The yaw flap of a tail-standing flapping robot shares its space with the pitch flap.

Datum: floor at height 0, widths from the fuselage axis.
- Tape hinge at height 40, under a fin 146 mm wide; travel 30 degrees each way.
- The pitch flap crosses at right angles and swings 30 degrees each way about the same height. It has a window of 28.5 mm radius round the hinge's middle, and below that a bridge that reaches down to the floor.
- A horn 1.2 mm thick goes through at 14.1 mm from the axis, between heights 26.5 and 37.5. It drives one side only, but both sides must follow.
- A straight carbon rod of 0.8 mm may be glued across one face to help.
- Rods of 0.5 mm finish the lower edges and the tips.
- 20 a year, in the lightest form that survives handling.

Below the hinge this flap must fit inside the other's window, and further down it must make way for the bridge. So it has a tongue in the middle and a wide notch under it.

The tongue ends in an arc of 26 mm radius, 2.5 mm inside the window. Because both flaps turn about nearly the same point, that gap holds when both are deflected. The notch starts 52 degrees from the middle and opens to 42 mm each side at the bottom. The bridge at full travel is only 20 mm out.

The notch weakens the link between the halves. Its corners therefore stay at height 24, which leaves an unbroken band where the 0.8 mm rod can run straight across, just under the horn.

Laser-cut foam of 1 mm keeps it light. The sheet is 145 mm wide, from height 0.5 to 39.6, with the rods outside it. The horn's slot has 0.2 mm for glue.

CAD program (OpenSCAD, mm):

```openscad
// Rudder, lying flat: x is the width from the fuselage axis, y the height above the floor, and z = 0 the middle of the foam.

$fn = 96;

FIN_SPAN = 146;
FLAP_CHORD = 40;
SLIP = 0.2;  // play of a bonded seat that is printed or laser-cut
RIB_D = 0.5;
FOAM = 1;
HINGE_GAP = 0.8;
TONGUE_R = 26;
TONGUE_ANGLE = 52;
NOTCH_HALF = 42;
HORN_OFFSET = 14.1;
HORN_THICK = 1.2;
HORN_TAB = 11;
HORN_TOP = 37.5;
eps = 0.01;

function polar(origin, radius, angle) = origin + radius * [cos(angle), sin(angle)];

FLAP_TOP = FLAP_CHORD - HINGE_GAP / 2;

// The elevator's bridge swings through the notch.
module rudder_outline() {
    hinge = [0, FLAP_CHORD];
    difference() {
        translate([-FIN_SPAN / 2 + RIB_D, RIB_D])
            square([FIN_SPAN - 2 * RIB_D, FLAP_TOP - RIB_D]);
        polygon(concat(
            [for (a = [-TONGUE_ANGLE : 2 : TONGUE_ANGLE]) polar(hinge, TONGUE_R, a - 90)],
            [
                [NOTCH_HALF, RIB_D],
                [NOTCH_HALF, RIB_D - eps],
                [-NOTCH_HALF, RIB_D - eps],
                [-NOTCH_HALF, RIB_D]
            ]
        ));
        translate([HORN_OFFSET - (HORN_THICK + SLIP) / 2, HORN_TOP - HORN_TAB - SLIP / 2])
            square([HORN_THICK + SLIP, HORN_TAB + SLIP]);
    }
}

thickness = FOAM;

linear_extrude(thickness, center = true)
    rudder_outline();
```
